On each arm of a spraying drone, this part presses a 40 mm carbon tube down into the half-round saddle of the motor mount. Measured inboard from the motor's axis, the saddle reaches from 74 to 117 mm, with M4 threads at 85 and 107, each 27 mm to either side of the tube's axis, and its upper faces lie 0.5 mm below that axis. A 4 mm dowel, 96 mm from the motor, must stand in the part and enter a hole in the tube's top to fix the mount's angle; the rotor lifts up to 180 N. The joint is opened for repairs and lives in spray and mud, and 1,200 are made a year.

At the clamp's middle the rotor bends the joint with 180 N x 96 mm = 17 N m, which presses the tube against this part at its inboard end. It should grip over nearly the whole saddle, so it is 42 mm long.

The arch and its feet have one section along the tube. At 1,200 a year I have that section extruded in 6061-T6, saw it and mill the rest from the inside, which leaves four separate lugs 10 mm wide and 6 thick.

The feet end 0.5 mm above the tube's axis. That leaves 1 mm to the saddle, so the screws squeeze the tube and never close metal on metal. The arch is 2.8 mm thick. Its dowel hole is 3.975 mm, a press fit, so the pin can't drop out when the clamp is open. Without the pin, only friction would keep the motor from turning round the tube.

The model, in CadQuery:

```python
"""Clamp cap."""

import math

import cadquery as cq

TUBE_D = 40
PIN_D = 4
PIN_GRIP = 0.025
NECK_X = 69
SADDLE_R = 23
SADDLE_FROM = 74
SADDLE_TO = 117
SADDLE_GAP = 0.5
LUG_X, LUG_Y, LUG_W, LUG_H, PIN_X, CAP_FROM = (85, 107), 27, 10, 6, 96, SADDLE_FROM + 1
CLEAR = {3: 3.4, 4: 4.5, 5: 5.5, 6: 6.6}  # clearance holes

LUGS = [(-x, s * LUG_Y) for x in LUG_X for s in (1, -1)]


def lug_corners():
    """One side of saddle and cap from above: two lugs."""
    side = [(-SADDLE_TO - 3, SADDLE_R)]
    for x in LUG_X[::-1]:
        side += [
            (-x - LUG_W / 2, SADDLE_R),
            (-x - LUG_W / 2, LUG_Y + 4.5),
            (-x + LUG_W / 2, LUG_Y + 4.5),
            (-x + LUG_W / 2, SADDLE_R),
        ]
    return side


def cap_body():
    """The clamp cap's extruded section."""
    outer_r = SADDLE_R - 0.2
    inner_r = TUBE_D / 2
    lug_top = SADDLE_GAP + LUG_H
    outer_y = math.sqrt(outer_r**2 - lug_top**2)
    inner_y = math.sqrt(inner_r**2 - SADDLE_GAP**2)
    return (
        cq.Workplane("YZ", origin=(-SADDLE_TO, 0, 0))
        .moveTo(-LUG_Y - 5, SADDLE_GAP)
        .lineTo(-LUG_Y - 5, lug_top)
        .lineTo(-outer_y, lug_top)
        .threePointArc((0, outer_r), (outer_y, lug_top))
        .lineTo(LUG_Y + 5, lug_top)
        .lineTo(LUG_Y + 5, SADDLE_GAP)
        .lineTo(inner_y, SADDLE_GAP)
        .threePointArc((0, inner_r), (-inner_y, SADDLE_GAP))
        .close()
        .extrude(SADDLE_TO - CAP_FROM)
        .edges("|X")
        .edges(
            cq.selectors.BoxSelector(
                (-SADDLE_TO, -SADDLE_R, lug_top - 0.5),
                (-CAP_FROM, SADDLE_R, lug_top + 0.5),
            )
        )
        .fillet(1)
    )


# outline from above, with rounded lugs
side = lug_corners() + [(-NECK_X, SADDLE_R)]
outline = (
    cq.Workplane("XY")
    .polyline(side + [(x, -y) for x, y in side[::-1]])
    .close()
    .extrude(40)
    .edges("|Z")
    .edges(
        cq.selectors.BoxSelector(
            (-LUG_X[1] - LUG_W / 2 - 1, -SADDLE_R - 1, 0),
            (-LUG_X[0] + LUG_W / 2 + 1, SADDLE_R + 1, 40),
        )
    )
    .fillet(5)
    .edges("|Z")
    .edges(">Y or <Y")
    .fillet(3)
)

lug_holes = cq.Workplane("XY").pushPoints(LUGS).circle(CLEAR[4] / 2).extrude(40)
pin_hole = cq.Workplane("XY").center(-PIN_X, 0).circle((PIN_D - PIN_GRIP) / 2).extrude(40)

result = cap_body().intersect(outline).cut(lug_holes).cut(pin_hole)
```
